We need the upright sides of the box beam that joins the two housings of a hydraulic rail grab. The grab hangs from the middle of this beam.

Take the middle of the beam's floor plate as datum. The floor's upper face is at height 0 and the underside of the 220 mm wide top plate is at 220 mm. The housings' inner plates face each other at 345 mm to either side. The outer faces of the two sides are flush with the top plate's edges. The floor plate is 210 mm wide. Four cross ribs will be fitted between the sides, and a light shelf outside one of them.

Worst load: three times the 2,500 kg payload, all at one housing, whose centre is 438 mm from the middle. Everything around it is weldable structural steel, and it works outdoors. 120 a year.

The neighbours set the outline at 220 by 690 mm, so the real choice is thickness. The load is 74 kN at 438 mm, or 32 kN m at the middle. I let the two walls carry it without help from the top and floor plates: 2 × 20 × 220² / 6 = 323 cm³, which gives 100 MPa. At 10 mm it would be 200 MPa, and I want more in hand where ribs are welded across the plate.

So it is 20 mm S355, laser cut as a plain rectangle. It has no holes or bevels. The outer face stands 5 mm outside the floor plate's edge, and that step takes a fillet weld from below. All other joints are fillets on square edges too. The piece has no hand, so one drawing serves both sides.

CAD program (build123d, mm):

```python
"""Beam wall, laid flat: the origin is the middle of its inner face, X is its height, Y its length, and Z points out of the beam.

PLATE_FOOT and BEAM_TOP are heights from the jaw pivots, which lie 80 mm above the floor plate's upper face.
"""

from build123d import *

LANE = 438  # from the middle of the beam to the middle of a housing
PLATE_T, HOUSING_GAP = 15, 156
PLATE_FOOT = -80
BEAM_TOP = 165
HEAD_T = 25
WALL_T = 20
HOUSING_W = HOUSING_GAP + 2 * PLATE_T
BEAM_L = 2 * LANE - HOUSING_W
WALL_H = BEAM_TOP - HEAD_T - PLATE_FOOT
UP = (Align.CENTER, Align.CENTER, Align.MIN)

with BuildPart() as wall:
    Box(WALL_H, BEAM_L, WALL_T, align=UP)

result = wall.part
```
